This part closes a drone's body from below and carries what lives there. Datum: x aft, y right, z up from the floor.

- Chassis underside z 42.4, bay 13.9 wide; 1.4 mm screws at x −34, −12, 12, 46, y ±8.55.
- Side plates: outer faces y ±10.7.
- Battery: underside z 46, x −15 to 51, slides aft. Its latch barb hangs to z 41.4 at x 43.2 to 46.8, 6 wide.
- Landing gear bears at z 41.2, pegs 2 mm at x −21 and 9; 50 N upward, one-sided.
- Side guards: 1.7 mm screws at x −4 and 2, z 43.8, seats y ±16.8.
- Video board 18.5 × 21 × 0.8 upright: centre x −28.25, z 62, faces y 3.2 and 4.
- Downward camera: x −32.3, lens z 41.2, barrel 6 × 4.5, body 8 square.
- Nose: boss ends x −57.5, y 0, z 54; pegs 1.7 at y ±4.4.
- Canopy's lower edge: z 51.3 ahead of x −50, half-width 8.8 (x −64) to 17.5 (x −51).
- 50,000 yearly.

With this many neighbours on one floor, a moulding is the only cheap answer: ABS, 1.2 mm thick. The floor lies at z 41.2 and ramps up to the chin under the canopy.

The landing load enters at the middle, so seven ribs 6 mm apart cross the floor there. They are 3.1 mm high and stop 0.5 mm below the battery, which rides on two rails at z 46. The latch drops into a 5 × 6.8 mm window.

Lips 1.9 mm above the floor overlap the side plates outside, with 0.1 mm clearance. Bosses on them take the guards' screws.

The video board stands 4 mm deep in two slotted posts, and the camera's barrel in a round seat. The nose meets an upright rib whose three slots open at the top, so pegs and screw need no side core. Only the guards' screw holes do, one small slide on each side.

CAD program (FreeCAD, mm):

```python
"""Belly cover."""

from math import radians, tan
import FreeCAD as App
import Part
from FreeCAD import Vector

WALL = 1.2
DRAFT = 1
FINE_DRAFT = 0.6
GAP = 0.1
SMALL_CLEAR_D = 1.6
PILOT_D = 1.3
PILOT_DEPTH = 4.6
BOSS_D = 3.6
PLATE_Y = 10.7
CHIN_Z = 51.3
GUARD_Y, GUARD_T = 18.8, 2
FOOT_SCREWS = [(-4, 43.8), (2, 43.8)]
FLOOR_Z = 42.4
POD_END = 49
ROOT_RIBS = (7, 9.5, 12, 16)
BELLY_SCREW_Y = 8.55
BELLY_SCREWS, SKID_SCREWS = ([(x, s * BELLY_SCREW_Y) for x in places for s in (-1, 1)] for places in ((-34, 46), (-ROOT_RIBS[2], ROOT_RIBS[2])))
BELLY_Z, LIP_Z, BELLY_HALF = 41.2, 44.3, 13.2
RAMP_X, CHIN_X = -37.5, -50
CHIN_PLAN = [(-64.2, 8.8), (-51.5, 17.5), (-50.2, 17.5), (-49.8, 16.5), (-48, 16.5), (-41, PLATE_Y + GAP)]
RAIL_Y, RAIL_TOP = 4.7, 46
LATCH_WINDOW = (42, 47, 3.4)
NOSE_RIB_X, NOSE_PEG_Y, NOSE_SCREW_Z = -57.5, 4.4, 54  # one screw between two pegs, which the driver reaches past the video posts
DOWN_CAMERA_X = -32.3
BARREL_D = 6
BARREL_L = 4.5
SKID_PEGS = (-21, 9)
SKID_PEG_D = 2
FLOOR_RIBS, FLOOR_RIB_HALF = (-24, -18, -12, -6, 0, 6, 12), 6.85  # across the belly above the skid, from wall to wall
PACK_X = (-15, 51)
VIDEO_AT, VIDEO_SIZE, VIDEO_T = (-28.25, 4, 62), (18.5, 21), 0.8
VIDEO_SLOT = 4  # how deep the board stands in its two posts
FAR = 200


def prism(points, way):
    """A polygon through 3D points, extruded along way."""
    points = [Vector(*p) for p in points]
    return Part.Face(Part.makePolygon([*points, points[0]])).extrude(Vector(*way))


def plate(points, z, height):
    """A plan extruded upwards from z."""
    return prism([(x, y, z) for x, y in points], (0, 0, height))


def drafted_block(x0, x1, y0, y1, z, height, draft):
    """A block on z whose four sides lean inwards by draft degrees."""
    x0, x1 = sorted((x0, x1))
    inset = height * tan(radians(draft))
    # a wedge narrows along y, so it is stood up afterwards
    wedge = Part.makeWedge(x0, z, -y1, -y1 + inset, x0 + inset, x1, z + height, -y0, -y0 - inset, x1 - inset)
    return wedge.rotated(Vector(0, 0, 0), Vector(1, 0, 0), 90)


def both_sides(half):
    """A plan from its half at +y."""
    return [*half, *[(x, -y) for x, y in reversed(half)]]


def cone(at, way, d, length, draft=DRAFT):
    """A boss or core pin that is d across at its foot and narrows along way."""
    foot, head = d / 2, d / 2 - length * tan(radians(draft))
    if draft:
        return Part.makeCone(foot, head, length, Vector(*at), Vector(*way))
    return Part.makeCylinder(foot, length, Vector(*at), Vector(*way))


def belly_line(lift=0):
    """The belly's underside from chin to tail, seen from the side."""
    shift = lift * 0.35
    return [(-FAR, CHIN_Z - WALL + lift), (CHIN_X + shift, CHIN_Z - WALL + lift), (RAMP_X + shift, BELLY_Z + lift), (FAR, BELLY_Z + lift)]


rail = PLATE_Y + GAP
belly = prism([(x, -20, z) for x, z in belly_line() + belly_line(WALL)[::-1]], (0, 40, 0))
belly = belly.common(plate(both_sides([*CHIN_PLAN, (POD_END, rail)]), 30, 30))

added, removed = [], []
for s in (-1, 1):  # lips outside the side plates, rails under the pack
    lip = [(RAMP_X, s * (rail - GAP)), (RAMP_X, s * rail), (RAMP_X + 3, s * BELLY_HALF), (POD_END, s * BELLY_HALF), (POD_END, s * (rail - GAP))]
    added.append(plate(lip, BELLY_Z, WALL))
    added.append(plate(lip[1:-1] + [(POD_END, s * rail)], FLOOR_Z, LIP_Z - FLOOR_Z))
    added.append(drafted_block(PACK_X[0], POD_END - 1, s * RAIL_Y - WALL / 2, s * RAIL_Y + WALL / 2, FLOOR_Z, RAIL_TOP - FLOOR_Z, DRAFT))
    for x, z in FOOT_SCREWS:
        added.append(cone((x, s * rail, z), (0, s, 0), BOSS_D + 0.2, GUARD_Y - GUARD_T - rail))
        removed.append(cone((x, s * (GUARD_Y - GUARD_T), z), (0, -s, 0), PILOT_D, PILOT_DEPTH, 0))

for x in FLOOR_RIBS:
    added.append(drafted_block(x - WALL / 2, x + WALL / 2, -FLOOR_RIB_HALF, FLOOR_RIB_HALF, FLOOR_Z, RAIL_TOP - FLOOR_Z - 0.5, 2 * DRAFT))

(x, y, z), (length, height) = VIDEO_AT, VIDEO_SIZE
for s in (-1, 1):  # slotted posts for the video board
    added.append(drafted_block(x + s * (length / 2 - 0.9), x + s * (length / 2 + 1.4), y - VIDEO_T - 1.3, y + 1.3, FLOOR_Z, z - height / 2 + VIDEO_SLOT - FLOOR_Z, FINE_DRAFT))
removed.append(drafted_block(x - length / 2 - GAP, x + length / 2 + GAP, y - VIDEO_T - GAP, y + GAP, z - height / 2, VIDEO_SLOT, -FINE_DRAFT))

added.append(cone((DOWN_CAMERA_X, 0, FLOOR_Z), (0, 0, 1), BARREL_D + 2.4, BARREL_L - WALL))  # seat of the downward camera
removed.append(cone((DOWN_CAMERA_X, 0, BELLY_Z + BARREL_L), (0, 0, -1), BARREL_D + 0.2, BARREL_L, FINE_DRAFT))

added.append(drafted_block(NOSE_RIB_X, NOSE_RIB_X + WALL + 0.1, -7, 7, CHIN_Z, NOSE_SCREW_Z + 2 - CHIN_Z, FINE_DRAFT))
for y in (-NOSE_PEG_Y, 0, NOSE_PEG_Y):
    notch = [(y - 0.95, NOSE_SCREW_Z - 0.95), (y + 0.95, NOSE_SCREW_Z - 0.95), (y + 1.05, 60), (y - 1.05, 60)]
    removed.append(prism([(NOSE_RIB_X - 1, v, w) for v, w in notch], (4, 0, 0)))

for x, y in BELLY_SCREWS + SKID_SCREWS:
    removed.append(Part.makeCylinder(SMALL_CLEAR_D / 2, WALL, Vector(x, y, BELLY_Z)))
for x in SKID_PEGS:
    removed.append(Part.makeCylinder(SKID_PEG_D / 2 + GAP, WALL, Vector(x, 0, BELLY_Z)))
x0, x1, half = LATCH_WINDOW
removed.append(Part.makeBox(x1 - x0, 2 * half, WALL, Vector(x0, -half, BELLY_Z)))

belly = belly.multiFuse(added).removeSplitter()
result = belly.cut(removed).removeSplitter()
Part.show(result)
```
